This is the load-carrying upper arm of a desktop robot. It joins two parallel joints, shoulder at (x, z) = (0, 0) and elbow at (0, 205).

Both output hubs end at y = -26 and take M3 screws from your far side: eight on a 62 mm circle at the shoulder, eight on 54 at the elbow, at 22.5° and every 45°. Each hub has a 19.92 mm pilot, 2.5 high, and a 3 mm dowel 16 mm towards -x. The reducers behind them, 90 and 80 mm across, start at y = -17 and -12.

Covers leave y = -43 to -7. Wires come through both hubs, and their plugs must pass your 20 mm bores. They run along the far side, held by two clips. Cover screws, M3, cross at (20,85), (52,72), (20,125), (52,138). 3 mm setting pins cross at (34.6,34.6) and (31.1,173.9). A separate 3 mm sheet can be fitted at y = -13.

A 150 N side push acts up to 415 mm beyond the elbow, forearm straight or square. 150 a year.

With the forearm square, the push twists the arm by 150 x 0.415 = 62 N m. A flat plate is poor at that, so between the reducers I make a box: 24 mm deep, 6 mm walls, 3 mm floor, with the separate sheet as its lid. At the waist, 58 mm wide, its torsion constant is about 146,000 mm⁴. A solid 11 mm plate of similar weight has 23,000.

Over the hubs only a plate fits. Forearm straight, the push bends it with 150 x 0.58 = 87 N m just outside the shoulder hub. There it is about 71 wide and 11 thick: 87,000 / 1,430 = 61 MPa, easy for 6061.

The box keeps 1 mm off the reducers. Two ribs split it into three pockets and carry the cover screws. Pocket corners have a 6 mm radius for a stout cutter. Eleven blind M3 threads in the walls hold the lid, and it is bonded to them with epoxy. The twist puts 62,000 / (2 x 52 x 24) = 25 N on each millimetre of that joint. Screws up to 60 mm apart would each have to hold up to 1,500 N by friction, and would slip; on a 6 mm wall the epoxy bears only about 4 MPa.

It is milled from plate. Both hub faces and their 20 mm pilot seats are cut in one set-up: the faces keep the axes parallel, and the seats keep their distance.

The part in build123d (millimetres):

```python
"""Arm plate."""

import math
from dataclasses import dataclass
from build123d import *

UPPER_ARM = 205
MASTER_PIN = 3
SHOULDER_MASTER = (49, 45)
ELBOW_MASTER = (44, -45)


@dataclass(frozen=True)
class Motor:
    """The motor end of a joint. The reducer's seat is z = 0, and the motor lies below it."""
    stator: float
    stack: float
    stator_bore: float
    air_gap: float
    rotor_bore: float
    slots: int
    brake: float
    board: float
    generator_top: float
    output_face: float
    mouths: tuple  # of the drive board's sockets: radius, angle

    case = property(lambda m: m.stator + 12)
    register = property(lambda m: m.stator + 1)  # the housing's mouth, which centres the end cap
    seat = property(lambda m: m.board + 1)  # in the link: the finished unit passes it, board first
    post_circle = property(lambda m: m.stator + 6)
    brake_circle = property(lambda m: m.brake - 6)
    lead_circle = property(lambda m: m.stator + 4.6)
    end = property(lambda m: STACK_TOP - m.stack - 8)
    cap = property(lambda m: m.end - CAP_FLANGE)
    tail = property(lambda m: m.board_seat + MOTOR_CARRIER + TUBE_BEARING[2])
    board_seat = property(lambda m: m.cap - PILLAR)
    sockets = property(lambda m: dict(zip(DRIVE_SOCKETS, m.mouths)))


@dataclass(frozen=True)
class Gear:
    """A hat-type strain wave reducer with its crossed roller bearing."""
    size: int
    outside: float
    spline: float
    output_circle: float
    pilot: float
    ring_top: float
    top: float
    screws: int
    reduction: int
    motor: Motor

    circle = property(lambda g: g.outside - 6)
    spigot = property(lambda g: g.spline + 2)  # the bore of the flexspline's rigid flange
    ratio = property(lambda g: g.reduction + 1)  # with the flexspline held


LARGE = Motor(stator=50, stack=14, stator_bore=35, air_gap=0.6, rotor_bore=26, slots=18, brake=48, board=67, generator_top=24.5, output_face=33,
              mouths=((22.5, 265), (30.5, 163), (30, 0), (31.5, 215), (31, 123)))
GEAR_17 = Gear(size=17, outside=80, spline=60, output_circle=54, pilot=42, ring_top=19, top=26.5, screws=12, reduction=120, motor=LARGE)
GEAR_20 = Gear(size=20, outside=90, spline=70, output_circle=62, pilot=50, ring_top=24, top=29, screws=12, reduction=120, motor=LARGE)
HOUSING_FLANGE = 6.5
STACK_TOP = -10.5
CAP_FLANGE = 2
TUBE_BEARING = (9, 14, 4.5)  # 679-2RS behind the shaft's tail: it centres the joint's encoder disc, and its seals keep the reducer's grease in
HUB_PILOT = 20
PILLAR = 21
MOTOR_CARRIER = 7
DRIVE_SOCKETS = {"inner": "J1", "outer": "J2", "motor": "J3", "brake": "J4", "branch": "J5"}
DOWEL = 3
HUB_DOWEL_CIRCLE = 32
GAP = 1
BRACKET_FACE = 13.5
PITCH_SEAT = BRACKET_FACE - HOUSING_FLANGE
ARM_PLATE_OUTLINE = ((0, 0, 38), (-50, 105, 118), (0, UPPER_ARM, 34), (-52, 105, -62))
ARM_PLATE_FACE = PITCH_SEAT - LARGE.output_face
ARM_END, ARM_DEPTH, ARM_SKIN, ARM_WALL = 11, 24, 3, 6  # between the joints the plate is a closed box
ARM_PLATE_BACK = ARM_PLATE_FACE - ARM_END
ARM_LID_SEAT = ARM_PLATE_BACK + ARM_DEPTH
ARM_SCREWS = ((20, 85), (52, 72), (20, 125), (52, 138))
ARM_LID_SCREWS = ((-9.5, 49), (24, 42.5), (43.5, 24), (54, 53), (64, 90), (64, 120), (51, 162), (40.5, 186), (21, 166.5), (-8.5, 161), (13, 105))
CUT = Mode.SUBTRACT
Y = Vector(0, 1, 0)
Z = Vector(0, 0, 1)
PITCH = {2: 0.4, 2.5: 0.45, 3: 0.5, 4: 0.7, 5: 0.8, 6: 1}
CLEARANCE = {2: 2.4, 2.5: 2.9, 3: 3.4, 4: 4.5, 5: 5.5, 6: 6.6}


def side(y):
    """The plane of x and z at y. It faces -y."""
    return Plane.XZ.offset(-y)


def spot(x, y, z, way=Z):
    return Plane((x, y, z), z_dir=way).location


def polar(radius, angle):
    return radius * math.cos(math.radians(angle)), radius * math.sin(math.radians(angle))


def circle(diameter, count, z, start=0, way=Z):
    """Places on a bolt circle."""
    return [spot(*polar(diameter / 2, start + k * 360 / count), z, way) for k in range(count)]


def outline(points):
    """A polygon; a third number rounds that corner."""
    plain = [p[:2] for p in points]
    clockwise = sum(a[0] * b[1] - a[1] * b[0] for a, b in zip(plain, plain[1:] + plain[:1])) < 0
    with BuildSketch() as sketch:
        Polygon(*plain[::-1 if clockwise else 1], align=None)
        for x, y, radius in (p for p in points if len(p) == 3):
            fillet(sketch.vertices().sort_by_distance((x, y, 0))[0], radius)
    return sketch.sketch


def belt(arcs, inset=0):
    """The outline that runs anticlockwise round circles (x, y, radius) as a belt does; a negative radius is a hollow."""
    arcs = [(Vector(x, y), radius - inset) for x, y, radius in arcs]
    normals = [math.atan2((b - a).Y, (b - a).X) - math.acos((ra - rb) / (b - a).length) for (a, ra), (b, rb) in zip(arcs, arcs[1:] + arcs[:1])]

    def on(k, angle):
        return arcs[k][0] + Vector(math.cos(angle), math.sin(angle)) * arcs[k][1]

    with BuildSketch() as sketch:
        with BuildLine():
            for k, (_, radius) in enumerate(arcs):
                a, b = normals[k - 1], normals[k]
                Line(on(k - 1, a), on(k, a))
                if radius:
                    ThreePointArc(on(k, a), on(k, a + ((b - a) % math.tau - math.tau * (radius < 0)) / 2), on(k, b))
        make_face()
    return sketch.sketch


@dataclass
class Holes:
    """Like holes. Each place lies in a mouth, with its z pointing out of the metal."""
    places: list
    d: float
    depth: float
    kind: str = "drilled"  # or tapped, reamed
    blind: bool = False
    sink: float = 0
    counterbore: tuple = ()

    core = property(lambda h: h.d - PITCH[h.d] if h.kind == "tapped" else h.d - 0.2 * (h.kind == "reamed"))
    core_depth = property(lambda h: h.depth + (3 * PITCH[h.d] if h.kind == "tapped" else 0.55 * (h.kind == "reamed")) * h.blind)


def tapped(places, size, depth, blind=False):
    return Holes(places, size, depth, "tapped", blind)


def reamed(places, size, depth, blind=False):
    return Holes(places, size, depth, "reamed", blind)


def passing(places, size, depth, sunk=False, counterbore=()):
    return Holes(places, CLEARANCE[size], depth, sink=2.24 * size * sunk, counterbore=counterbore)


def drill(table):
    for holes in table.values():
        radius, core = holes.d / 2, holes.core / 2
        mouth = [(radius, 0)]
        if holes.sink:
            mouth = [(holes.sink / 2, 0), (radius, radius - holes.sink / 2)]
        if holes.counterbore:
            wide, deep = holes.counterbore
            mouth = [(wide / 2, 0), (wide / 2, -deep), (radius, -deep)]
        floor = [(core, -holes.depth), (core, -holes.core_depth), (0, -holes.core_depth - 0.6 * core)] if holes.blind else [(0, -holes.depth)]
        hole = Solid.revolve((Plane.XZ * outline([(0, 0), *mouth, (radius, -holes.depth), *floor])).face(), 360, Axis.Z)
        add([place * hole for place in holes.places], mode=CUT)


def seat(place, diameter, depth):
    """A bore for a pilot, with its lead-in."""
    section = outline([(0, 0), (diameter / 2 + 0.5, 0), (diameter / 2, -0.5), (diameter / 2, -depth), (0, -depth)])
    add(place * Solid.revolve((Plane.XZ * section).face(), 360, Axis.Z), mode=CUT)


J2 = Pos(0, PITCH_SEAT, 0) * Rot(90, 0, 0) * Rot(0, 0, -90)


def hub_dowel(gear, way=-Z):
    return circle(HUB_DOWEL_CIRCLE, 1, gear.motor.output_face, 270, way)[0]


def output(gear, z):
    return circle(gear.output_circle, 8, z, 22.5)


def clip_place(x, y, z, way, run):
    """A cable clip: its screw at x, y, z on a face that looks along way, and its wires along run."""
    return Plane((x, y, z), x_dir=Vector(run).cross(way), z_dir=way).location


ARM_J3 = Pos(0, 0, UPPER_ARM) * J2  # the elbow's output, as it lies on the upper arm
ARM_MASTERS = [polar(*SHOULDER_MASTER), tuple(Vector(polar(*ELBOW_MASTER)) + (0, UPPER_ARM))[:2]]
ARM_PLATE_HOLES = {
    "mastering": Holes([spot(x, ARM_LID_SEAT, z, Y) for x, z in ARM_MASTERS], MASTER_PIN, ARM_DEPTH, "reamed", counterbore=(CLEARANCE[MASTER_PIN], ARM_DEPTH - 15)),
    "shoulder screws": passing([J2 * place for place in output(GEAR_20, LARGE.output_face + ARM_END)], 3, ARM_END),
    "elbow screws": passing([ARM_J3 * place for place in output(GEAR_17, LARGE.output_face + ARM_END)], 3, ARM_END),
    "hub dowels": reamed([J2 * hub_dowel(GEAR_20), ARM_J3 * hub_dowel(GEAR_17)], DOWEL, ARM_END),
    "cover screws": passing([spot(x, ARM_LID_SEAT, z, Y) for x, z in ARM_SCREWS], 3, ARM_DEPTH),
    "lid screws": tapped([spot(x, ARM_LID_SEAT, z, Y) for x, z in ARM_LID_SCREWS], 3, 7.5, blind=True),
    "cable clips": tapped([clip_place(x, ARM_PLATE_BACK, z, -Y, (-lean, 0, -1)) for x, z, lean in ((10, 48, 0.4), (8, 161.5, -0.4))], 3, 5, blind=True)}


def arm_box(inset=0):
    """The plate's outline between the two reducers."""
    with BuildSketch() as sketch:
        add(belt(ARM_PLATE_OUTLINE, inset))
        for z, gear in ((0, GEAR_20), (UPPER_ARM, GEAR_17)):
            with Locations((0, z)):
                Circle(gear.outside / 2 + GAP + inset, mode=CUT)
    return sketch.sketch


def arm_pockets():
    """Three pockets; the cover's screws pass through the two ribs between them."""
    corner = 6
    with BuildSketch() as sketch:
        add(arm_box(ARM_WALL + corner))
        for inner, outer in (ARM_SCREWS[:2], ARM_SCREWS[2:]):
            SlotCenterPoint(inner, Vector(outer) * 2 - inner, ARM_WALL + 2 * corner, mode=CUT)
        offset(amount=corner)
    return sketch.sketch


with BuildPart() as plate:
    extrude(side(ARM_PLATE_FACE) * belt(ARM_PLATE_OUTLINE), ARM_END)
    extrude(side(ARM_LID_SEAT) * arm_box(), ARM_DEPTH - ARM_END)
    extrude(side(ARM_LID_SEAT) * arm_pockets(), ARM_DEPTH - ARM_SKIN, mode=CUT)
    for z in (0, UPPER_ARM):
        seat(spot(0, ARM_PLATE_FACE, z, Y), HUB_PILOT, ARM_END)
    drill(ARM_PLATE_HOLES)

result = plate.part
```
